225 A of neutral current must pass from a feeder terminal to a terminal bar beside it, through the piece that carries both. Seen from this piece's centre, the bar is 12 mm wide, runs along x = -13 and is held by M5 screws at y = 9.5 and -12.5. The terminal is 25 wide and has one M8 bolt at (8, -13.5); its heel needs a straight edge 12.5 below the bolt. An M5 screw from behind, at (0, 17), fixes everything to an insulator, whose locating ribs leave 45.8 between them. The bar's far end needs the same support without a terminal, turned end for end. That makes 6,000 a year.

Terminal and bar lie side by side on one flat face, so a plain rectangle of aluminium does it: 45 × 52 × 8, sawn from flat bar, tapped and tinned. Tin keeps the joints from oxidising.

The current crosses a gap of 2.5 between terminal and bar. Over the terminal's length of about 25 the plate offers 25 × 8 = 200 mm², or 1.1 A/mm².

Eight thick gives the M8 bolt a thread as long as its diameter and the M5 screws 1.6 times theirs, so no nuts are needed behind, where nobody could hold them.

The width leaves 0.4 to each locating rib. The lower edge lies 12.5 from the M8 hole, and the terminal's heel bears on it. All threads go right through, so the same plate can be turned over for the far end.

The part in CadQuery (millimetres):

```python
"""Neutral plate."""

import cadquery as cq

BAR_END = 12.5
WAYS = 28
WAY_PITCH = 11
WAY_YS = [(k - (WAYS - 1) / 2) * WAY_PITCH for k in range(WAYS)]
NEUTRAL_FIXINGS = (WAY_YS[-4], WAY_YS[-2])
NEUTRAL_SPAN = 125
NEUTRAL_PLATE, NEUTRAL_BAR_X, NEUTRAL_SCREW_Y = (45, 52, 8), -13, 17
NEUTRAL_LUG_AT = 8, BAR_END - NEUTRAL_PLATE[1] / 2
NEUTRAL_TAPS = [(NEUTRAL_BAR_X, NEUTRAL_SPAN - y) for y in NEUTRAL_FIXINGS] + [(0, NEUTRAL_SCREW_Y)]

plate = (
    cq.Workplane("XY")
    .box(*NEUTRAL_PLATE, centered=(True, True, False))
    .faces(">Z")
    .workplane(origin=(0, 0, 0))
    .pushPoints(NEUTRAL_TAPS)
    .hole(5)  # M5
    .faces(">Z")
    .workplane(origin=(0, 0, 0))
    .pushPoints([NEUTRAL_LUG_AT])
    .hole(8)  # M8
)

result = plate
```
